- Upright foot of a lamp on top of a bathroom cabinet. It holds a forward arm 26 mm above the cabinet.
- Datum: the middle of its foot, on the cabinet's top.
- Below: a 16 mm board with 4.5 mm holes at ±14 to the sides and a 10 mm hole in the middle.
- Above: the arm's underside, 39.7 wide, its rear face 7.8 behind the datum, with its sides leaning out 1 degree upward. It has M4 threads at ±14.
- The arm's rear wall has a gap, 17.2 wide at the bottom and 18 at the top, 9.2 high under a lid. It starts 5.2 behind the datum and is open to the rear. This part must close it.
- A plug 7 across on a 3.4 mm lead passes through to the cabinet. The lead's grommet, 8 across, hangs 1.5 below the arm's underside, over the datum.
- Load: 50 N down, 150 to one side and 80 forward.
- Splashes; bright chrome look.
- 10,000 a year.

Two long M4 screws from below can clamp board, post and arm together, so the post needs only clear holes and stiff walls. Die-cast zinc gives the cells and the closing key in one shot, and polishes well for chrome.

The outside is 40.2 x 16.2 at the foot and leans in 0.6 degrees, so the head comes out flush with the arm. Three cells are cored from below under a 2 mm roof. The 2 mm webs between them stand beside the screws and carry their clamp force down to the board.

Under the knock, bending at the foot stays near 6 MPa. The screws pass 4.5 mm holes, and a 9 mm hole in the middle clears the plug and, by 0.5 all round, the grommet.

On the head stands a key 17 wide, 2.4 thick and 9.1 high. It closes the gap in the arm's rear but for 0.1 mm under the lid and, because both are drafted, 0.1 at the bottom to 0.6 at the top on each side.

CAD program (CadQuery, mm):

```python
"""Post. Three cells; the webs between them carry the screws' clamp down to the top."""

import math
import cadquery as cq

BAR_H = 10  # height of the arm
ARM_W = 40
POST_D = 16
POST_H = 26
CAST_R = 1.2
CAST_WALL = 2
POST_CELL = 7
DRAFT, POST_DRAFT = 1, 0.6  # upright faces lean to leave the die
LID_T = 0.8
LAMP_HOLE = 4.5
LAMP_XS = (-14, 14)
KEY_W, KEY_T, KEY_PLAY = 17, 2.4, 0.1  # the post's key shuts the gap in the arm's rear
LEAD_WAY = 9


def slope(height, angle):
    return height * math.tan(math.radians(angle))


def level(body, z):
    return body.edges().filter(lambda edge: abs(edge.Center().z - z) < 0.01)


def drafted(length, width, radius, z, height, draft, y=0):
    """A rounded block that narrows from its face at z; a negative height points down."""
    outline = cq.Sketch().rect(length, width).vertices().fillet(radius)
    return cq.Workplane("XY", origin=(0, y, z)).placeSketch(outline).extrude(height, taper=draft)


ARM_LEDGE = BAR_H - LID_T
KEY_Y = (POST_D - KEY_T) / 2 - 0.3
POST_SWELL = 2 * (slope(POST_H, POST_DRAFT) - slope(BAR_H, DRAFT))  # its head is flush with the arm


def post_body():
    body = drafted(ARM_W + POST_SWELL, POST_D + POST_SWELL, CAST_R, 0, POST_H, POST_DRAFT)
    key = drafted(KEY_W, KEY_T, 0.8, POST_H, ARM_LEDGE - KEY_PLAY, DRAFT, KEY_Y)
    return body.union(key)


post = post_body()
for xs, length in ((LAMP_XS, POST_CELL), ([0], 2 * (LAMP_XS[1] - CAST_WALL) - POST_CELL)):
    cell = drafted(length, POST_D - 2 * CAST_WALL, 1.5, 0, POST_H - CAST_WALL, 2 * POST_DRAFT)
    for x in xs:
        post = post.cut(cell.translate((x, 0, 0)))
post = level(post, POST_H - CAST_WALL).fillet(0.6)
post = (
    post.faces(">Z").workplane(origin=(0, 0, 0))
    .pushPoints([(x, 0) for x in LAMP_XS])
    .hole(LAMP_HOLE)
)
post = post.faces(">Z").workplane(origin=(0, 0, 0)).hole(LEAD_WAY)

result = post
```
